A pilot's camera, 9 g, hangs in the nose of a quadcopter between two upright side plates. Design the side plate; one drawing should serve left and right, 1,000 a year.

Take the camera's pivot as datum. The deck's top face is 16.8 mm below it and the top plate's underside 13.2 above. Both plates have slots 5.1 mm long and 2.6 wide, centred 6.5 and 21.5 mm aft; the deck is 3 mm thick, the top plate 2.5. Screws pull the two plates together onto 30 mm standoffs, and the side plate mustn't rattle between them.

The camera has M2 threads in its side at the pivot and 6 mm aft of it. It tilts from level to 30° nose up, set by hand, with a stop at each end. The lens sweeps up to 16.6 mm ahead of the pivot and should be shielded from knocks. Three thin leads leave sideways, about 17 mm aft.

With only a 9 g camera to hold, a light, insulating sheet is enough: phenolic laminate, 2.5 mm thick, routed to shape.

Two tabs at top and bottom, 5 mm long, drop into the slots. They stand 2.4 mm out, so they stay below the top plate's surface. The shoulders reach 0.04 mm past the standoffs at each end, so the closing screws nip the cheek and stop it rattling. Small round reliefs beside each tab let the shoulders seat.

The pivot is a 2.2 mm hole. The second screw runs in a curved slot of 6 mm radius, below and behind the pivot, because the camera's back goes down as its nose goes up. The slot's ends are the tilt stops, shortened for the screw's play so that travel is 30°.

The front edge bows out to 17 mm, just ahead of the lens at full tilt. A 10 x 16 mm window, centred 17 mm aft, passes the leads. The sheet is symmetrical through its thickness, so it fits either side.

CAD program (CadQuery, mm):

```python
"""Camera cheek. Lies flat: X runs aft from the camera's pivot, Y up from the deck."""

import math
import cadquery as cq

CLEAR = {2: 2.2, 3: 3.2, 4: 4.3}  # close clearance holes
BUTTON = {3: (5.7, 1.65, 2), 4: (7.6, 2.2, 2.5)}  # ISO 7380: head diameter, head height, key
DECK_T = 3
CHEEK_T = 2.5
STANDOFF_H = 30
DECK_Z = BUTTON[4][1]  # the aircraft stands on the heads of its arm screws
ARM_Z = DECK_Z + DECK_T
CAMERA_Y, CAMERA_Z = -139, 22  # its pivot
CAMERA_TILT_MAX = 30
LOCK_RADIUS = 6  # from the pivot to the locking screw
CHEEK_NIP = 0.04  # each shoulder stands so far beyond the standoffs, so that the plates clamp the cheek
CHEEK_NOSE = [(-152, STANDOFF_H + CHEEK_NIP, 2), (-156, 22, 12), (-156, 8, 12), (-153, -CHEEK_NIP, 2)]  # y, height above the deck
CHEEK_BACK = [(-109, -CHEEK_NIP, 1), (-113, STANDOFF_H / 2, 20), (-109, STANDOFF_H + CHEEK_NIP, 1)]
CHEEK_WINDOW_Y, CHEEK_WINDOW_L, CHEEK_WINDOW_H = -122, 10, 16
TAB_Y = (-132.5, -117.5)
TAB_L = 5
TAB_H = 2.4
TAB_RELIEF = 1


def rounded(corners, thickness):
    """A polygon of (x, y, radius) corners, as a plate."""
    plate = cq.Workplane("XY").polyline([corner[:2] for corner in corners]).close().extrude(thickness)
    for x, y, radius in corners:
        if radius:
            plate = plate.edges(cq.selectors.NearestToPointSelector((x, y, thickness / 2))).fillet(radius)
    return plate


pivot = (0, CAMERA_Z - ARM_Z)
slot_arc = CAMERA_TILT_MAX - math.degrees((CLEAR[2] - 2) / LOCK_RADIUS)  # the M2 screw meets its ends at 0 and at full tilt


def around_pivot(radius, angle):
    """The point at a radius and an angle in degrees from the pivot."""
    a = math.radians(angle)
    return (pivot[0] + radius * math.cos(a), pivot[1] + radius * math.sin(a))


tab_centres = [(y - CAMERA_Y, STANDOFF_H / 2) for y in TAB_Y]
tabs = (
    cq.Workplane("XY")
    .pushPoints(tab_centres)
    .rect(TAB_L, STANDOFF_H + 2 * TAB_H)
    .extrude(CHEEK_T)
    .edges("|Z")
    .fillet(0.6)
)

# lets the shoulders seat
reliefs = (
    cq.Workplane("XY")
    .pushPoints(
        [
            (x + i * (TAB_L / 2 + TAB_RELIEF), y + j * (STANDOFF_H / 2 + CHEEK_NIP))
            for x, y in tab_centres
            for i in (-1, 1)
            for j in (-1, 1)
        ]
    )
    .circle(TAB_RELIEF)
    .extrude(CHEEK_T)
)

window = (
    cq.Workplane("XY")
    .center(CHEEK_WINDOW_Y - CAMERA_Y, STANDOFF_H / 2)
    .rect(CHEEK_WINDOW_L, CHEEK_WINDOW_H)
    .extrude(CHEEK_T)
    .edges("|Z")
    .fillet(3)
)

slot_start = -(CAMERA_TILT_MAX + slot_arc) / 2
slot_middle = slot_start + slot_arc / 2
slot_end = slot_start + slot_arc
inner, outer = LOCK_RADIUS - CLEAR[2] / 2, LOCK_RADIUS + CLEAR[2] / 2
slot = (
    cq.Workplane("XY")
    .moveTo(*around_pivot(inner, slot_start))
    .threePointArc(around_pivot(inner, slot_middle), around_pivot(inner, slot_end))
    .tangentArcPoint(around_pivot(outer, slot_end), relative=False)
    .threePointArc(around_pivot(outer, slot_middle), around_pivot(outer, slot_start))
    .tangentArcPoint(around_pivot(inner, slot_start), relative=False)
    .close()
    .extrude(CHEEK_T)
)

pivot_hole = cq.Workplane("XY").center(*pivot).circle(CLEAR[2] / 2).extrude(CHEEK_T)

cheek = (
    rounded([(y - CAMERA_Y, z, radius) for y, z, radius in CHEEK_NOSE + CHEEK_BACK], CHEEK_T)
    .cut(reliefs)
    .union(tabs)
    .cut(window)
    .cut(slot)
    .cut(pivot_hole)
)

result = cheek
```
